This closes the back of a motor housing on a laboratory device and clamps the housing in place. Datum: the motor's axis.
- Housing: a square tube, 100 x 100 mm outside with a 3 mm wall, cut square. It is loose, and held only between this part and a plate at its other end.
- That plate has four M4 threads at (±41, ±41). The screws run the length of the tube, inside it.
- The motor's round tail, Ø54, sticks out through this part to shed its heat. It is held at its front and must not be touched here.
- Each screw pulls with about 1 kN.
- It is visible from behind and gets splashed.
- 20 a year.

The screws stand inside the tube while the tube's wall takes their pull, so this plate is bent at every corner. From the screw to the middle of the wall is 48.5 - 41 = 7.5 mm. Counting a strip 20 mm wide, 1 kN stresses a 5 mm plate to 7500 / 83 = 90 MPa. At 2 mm it would be about 560 MPa, twice what 6061-T6 bears. So it is 5 mm.

Otherwise it follows its neighbours: 100 mm square, flush with the tube, with 1 mm off the corners. The four holes are 4.5 mm, loose enough for long screws to find their threads.

The middle hole is Ø55, which leaves 0.5 mm round the motor's tail. The narrow gap keeps most splashes out, though it is no seal. Nothing on the plate centres it: it can shift by 0.25 mm in its holes, and screws this long bend aside under a push of the hand, so it could end up against the tail. Strips 0.3 mm thick, which still go in when paint has narrowed the gap, are therefore put round the tail on all four sides while the screws are tightened, and drawn out afterwards. Then it doesn't touch.

Outline and middle hole are laser-cut, the screw holes drilled in a jig, and the plate is painted.

The model, in OpenSCAD:

```openscad
// Drive rear plate.

$fn = 96;

DRIVE_BOX = 100;
DRIVE_PLATE = 5;
DRIVE_SCREWS = 41;
TILT_MOTOR = [57, 106];
CLEAR = 4.5;    // M4
CORNER = 1;

module oblong(x, y, corner) {
    offset(r = corner)
        square([x - 2 * corner, y - 2 * corner], center = true);
}

linear_extrude(DRIVE_PLATE)
    difference() {
        oblong(DRIVE_BOX, DRIVE_BOX, CORNER);
        circle(d = TILT_MOTOR[0] - 2, $fn = 192);
        for (x = [-1, 1], y = [-1, 1])
            translate([x * DRIVE_SCREWS, y * DRIVE_SCREWS])
                circle(d = CLEAR);
    }
```
